Design the bottom plate of a round self-driving robot, 200 a year, with its underside 70 mm above the floor. It carries about 620 N of robot, plus 300 N when someone leans on the handle. Positions are from the centre, x across. Six castors with M5 holes 48 mm square sit 176 mm out, at 0, 48, 132, 180, 228 and 312 degrees from the front. Drive wheels, 170 mm in diameter and 48 wide, stand at x = ±170 and move 8 mm up and down. Their axle clamps, 48 mm long in y, reach in to x = 108; axle ends lie at x = ±106, with leads rising from them. M6 screws hold posts at (±123, ±42) and pillars at (±100, ±172). A battery of 156 x 210 mm, 6.5 kg, comes out downward, with a socket 28 mm wide at x = 58 that stands 17 mm out of its rear (+y) side. It rests on a door held by M5 screws at (±89, ±72). Sensors and electronics screw on with M4. A speaker at (-217, 46) needs a hole of 22 mm, a drain at (-56, 121) one of 16 mm, and the floor light's lead at (-192.5, -102.3) one of 10 mm. The surrounding tray leaves a radius of 245 mm and hangs on six M4 screws, 220 mm out at 22, 90, 158, 202, 270 and 338 degrees. Floors are mopped wet.

Large openings for battery and wheels leave little plate, so what remains must be stiff and take many threads. It is 6 mm S235, cut by laser, tapped in a jig and zinc plated against wet floors. Its 5.8 kg lie low, which helps the robot stand.

The disc has a radius of 243 mm. Each wheel well is 56 mm wide and 184 long, which leaves 4 mm beside the tyre and 7 mm ahead of it. A narrower part, 54 mm long in y, clears the axle clamp by 3 mm at each end. It runs in to x = 90, 16 mm past the axle's end, so the plate doesn't shear the leads when a wheel drops.

The battery opening is 159 x 213 mm. Between it and each well only 10.5 mm of steel remain. These are the plate's narrowest strips, and the posts and pillars that tie it to the frame above relieve them.

The part in CadQuery (millimetres):

```python
"""Chassis plate."""

import math
import cadquery as cq

CHASSIS_Z, CHASSIS_T, CHASSIS_R = 70, 6, 243
TRAY_SCREWS, TRAY_SCREW_R = (22, 90, 158, 202, 270, 338), 220
AXLE_END_X = 106
BLOCK_X = 123
POST_Y = 42
CASTOR_BEARINGS, CASTOR_OUT = (0, 48, 132, 180, 228, 312), 176  # a track of 262 and a wheelbase of 352; while some are over a lift's gap, the others carry
CASTOR_HOLES = 48
BASE_PILLAR_X = 100
BASE_PILLAR_Y = 172
BATTERY = (156, 210, 130)
STRAP_SCREWS = [(x, y) for x in (-28, 28) for y in (-119, 119)]
BATTERY_SOCKET_X = 58
DOOR_SCREWS = [(x, y) for x in (-89, 89) for y in (-72, 72)]
BOX_Y, BOX_SCREWS = 165, [(x, y) for x in (-72, 72) for y in (-20, 20)]  # wheel driver in front, computer behind
CONTACTOR_AT, SPEAKER_AT, EAR_Y = (122, 126), (-217, 46), 24
SONARS = (12, 78, 162, 198, 282, 348)
WATCHERS = (42, 138, 222, 318)
SENSOR_OUT = 217
DOCK_OUT, DOCK_X = 216, 24
DROP_SENSORS = (30, 150, 210, 330)
FLOOR_LEAD = 298
FLOOR_LEAD_R = 218
DRAIN_BEARING = 232
SPILL_AT = (-56, 121)
CLEAR = {3: 3.4, 4: 4.5, 5: 5.5, 6: 6.6}


def spot(bearing, out, across=0):
    """A place on a bearing; its -y points outward."""
    a = math.radians(bearing)
    return (across * math.cos(a) + out * math.sin(a), across * math.sin(a) - out * math.cos(a))


def four(x, y):
    return [(a * x, b * y) for a in (1, -1) for b in (1, -1)]


BAND_UNITS = (*SONARS, *WATCHERS, *DROP_SENSORS, DRAIN_BEARING)
CASTOR_SCREWS = four(CASTOR_HOLES / 2, CASTOR_HOLES / 2)
POSTS, BASE_PILLARS = four(BLOCK_X, POST_Y), four(BASE_PILLAR_X, BASE_PILLAR_Y)
SENSOR_PEG = 17
EAR_SCREWS = [(x, y + side * EAR_Y) for x, y in (CONTACTOR_AT, SPEAKER_AT) for side in (-1, 1)]
CASTOR_HOLE_PLACES = [spot(a, CASTOR_OUT - y, x) for a in CASTOR_BEARINGS for x, y in CASTOR_SCREWS]
WELL_X = AXLE_END_X - 16  # as a wheel drops, the leads at its axle's end sink into the well

# wheel wells
well = (
    cq.Workplane("XY", origin=(0, 0, CHASSIS_Z))
    .polyline([(WELL_X, -27), (142, -27), (142, -92), (198, -92), (198, 92), (142, 92), (142, 27), (WELL_X, 27)])
    .close()
    .extrude(CHASSIS_T)
)
well = well.edges("|Z").edges("<Y or >Y").fillet(6)
well = well.edges("|Z").filter(lambda e: abs(e.Center().y) < 28).fillet(4)

# the battery comes out downward
battery_opening = (
    cq.Workplane("XY", origin=(0, 0, CHASSIS_Z))
    .rect(BATTERY[0] + 3, BATTERY[1] + 3)
    .extrude(CHASSIS_T)
    .edges("|Z")
    .fillet(6)
)
socket_opening = (
    cq.Workplane("XY", origin=(0, 0, CHASSIS_Z))
    .center(BATTERY_SOCKET_X, BATTERY[1] / 2)
    .rect(31, 40)
    .extrude(CHASSIS_T)
    .edges("|Z")
    .fillet(4)
)

plate = (
    cq.Workplane("XY", origin=(0, 0, CHASSIS_Z))
    .circle(CHASSIS_R)
    .extrude(CHASSIS_T)
    .cut(well)
    .cut(well.mirror("YZ"))
    .cut(battery_opening)
    .cut(socket_opening)
)

plate = (
    plate.faces(">Z")
    .workplane(origin=(0, 0, CHASSIS_Z + CHASSIS_T))
    .pushPoints([SPEAKER_AT]).hole(22)
    .pushPoints([SPILL_AT]).hole(16)
    .pushPoints([spot(FLOOR_LEAD, FLOOR_LEAD_R)]).hole(10)
    .pushPoints(POSTS + BASE_PILLARS).hole(CLEAR[6])
    .pushPoints([spot(a, SENSOR_OUT + SENSOR_PEG) for a in BAND_UNITS]).hole(CLEAR[4])
    .pushPoints(CASTOR_HOLE_PLACES + DOOR_SCREWS).hole(5)  # M5
    .pushPoints([*[spot(a, TRAY_SCREW_R) for a in TRAY_SCREWS], *[spot(a, SENSOR_OUT) for a in BAND_UNITS], *EAR_SCREWS, *STRAP_SCREWS,
                 *[(x, side * BOX_Y + y) for side in (-1, 1) for x, y in BOX_SCREWS], (-DOCK_X, DOCK_OUT), (DOCK_X, DOCK_OUT)])
    .hole(4)  # M4
)

result = plate
```
